- Cover the last joint of a robot arm between wrist and tool flange, and hold the tool's electrical socket.
- Heights are from the cover's lower edge, which turns 0.7 mm above a fixed light ring, 86 mm across.
- Inside, a metal carrier takes all tool loads. Its 80 mm sleeve reaches 20 mm up and is what the cover is bonded to.
- Top: the tool flange has a 40 mm spigot and a 46 mm rim whose underside is at 57 mm. The cover may not press on it.
- Socket: M10 × 0.75 body, 13 mm flange, 12 mm tail, nut 12 mm across flats and 2.5 mm thick. Its lead comes out along a line tilted 25° upward, crossing 36.5 mm radius at 41 mm height.
- The socket is changed from outside, with the nut out of reach.
- Load: plugging by hand. Visible surface, dry rooms.
- Quantity: 40 a year.

With only plugging forces to carry, the cover can be plastic. A domed shell with a slanted boss and a captive nut pocket would need a costly mould with side actions; at 40 a year it is printed in PA12 powder and painted.

The outside runs from 84 mm to 48 mm across over a height of 56.6 mm, which leaves 0.4 mm under the flange's rim. The top hole is 40.4 mm, clear of the spigot.

The lower seat is 80.4 mm across and 20.5 mm deep, for 0.2 mm of glue. Its wall is 1.8 mm at the edge and thins to about 1.3 mm at the end, where the metal sleeve backs it. Above the seat the wall is 2.4 to 2.9 mm, thicker under the top edge, and 1.6 mm at the hole.

The socket sits on an 18 mm boss, square to the lead. A 3 mm wall lies between its flange and the nut. Behind that wall a hexagon 12.3 mm across flats stops the nut from turning, so the socket screws in and out from outside. The hexagon is open inward, and once the socket is out, a loose nut would drop between cover and carrier, where nobody can reach it. So the nut is glued into the hexagon with epoxy before the carrier goes in, drawn up on a socket with a greased thread. The glue only has to withstand the push of a new socket as its thread is started; once tightened, the socket pulls the nut against the wall.

The part in CadQuery (millimetres):

```python
"""Nose: the cover. Its lower edge is at z = 16, and the socket is on the -x side."""

import math
import cadquery as cq

TOOL_FACE = 68  # from the middle of the light ring's band, which is 16 high
NOSE_OUTLINE = [(42, 0), (41.5, 20), (37.5, 36), (30.5, 49), (24, 56.6)]  # radius, height above the nose's mouth
NOSE_WALL = 2.5
SEAT_WALL = 1.8
GLUE_GAP, BOND = 0.2, 20  # play and overlap of the inserts, which are bonded in a jig with gap-filling epoxy
thread, tail, nut, nut_t = 10, 12, 12, 2.5  # M8 A, 4 pins, front mount with spanner flats and a potted, screened lead, 30 V, 3 A
PANEL_PLAY = 0.3  # of a socket in its hole
TOOL_RIM = 3
TOOL_SPIGOT = 40
SOCKET_R, SOCKET_Z, SOCKET_TILT = 36.5, 57, 25  # the tool's socket stands square to the nose's far side
SOCKET_BOSS, SOCKET_WALL = 18, 3

skin, band = 84, 16
seat = skin - 2 * SEAT_WALL
Z_TOOL = band / 2 + TOOL_FACE  # in the last drive
tilt = math.radians(SOCKET_TILT)
TOOL_SOCKET = cq.Plane(
    origin=(-SOCKET_R, 0, SOCKET_Z),
    xDir=(-math.sin(tilt), 0, -math.cos(tilt)),
    normal=(-math.cos(tilt), 0, math.sin(tilt)),
)  # its seat, looking out

outer = [(r, band + z) for r, z in NOSE_OUTLINE]
inner = [(seat / 2 - 1.2, band + BOND + 0.5), *[(r - NOSE_WALL * 1.1, z - NOSE_WALL / 3) for r, z in outer[2:4]], (TOOL_SPIGOT / 2 + GLUE_GAP, Z_TOOL - TOOL_RIM - 2)]
nose = (
    cq.Workplane("XZ")
    .moveTo(*outer[0])
    .spline(outer[1:], tangents=[(0, 1), (-1, 1)], includeCurrent=True)
    .lineTo(inner[-1][0], outer[-1][1])
    .lineTo(*inner[-1])
    .spline(inner[-2::-1], includeCurrent=True)
    .lineTo(seat / 2, inner[0][1])
    .lineTo(seat / 2, band)
    .close()
    .revolve(360, (0, 0), (0, 1))
)

# boss of the tool's socket
boss = cq.Workplane(TOOL_SOCKET).circle(SOCKET_BOSS / 2).extrude(-(SOCKET_WALL + nut_t))
hole = cq.Workplane(TOOL_SOCKET).circle((thread + PANEL_PLAY) / 2).extrude(-tail)
# keeps the socket's nut from turning; epoxy keeps it in
pocket = (
    cq.Workplane(TOOL_SOCKET)
    .workplane(offset=-SOCKET_WALL)
    .polygon(6, (nut + PANEL_PLAY) / math.cos(math.pi / 6))
    .extrude(-nut_t - 1)
)

result = nose.union(boss).cut(hole).cut(pocket)
```
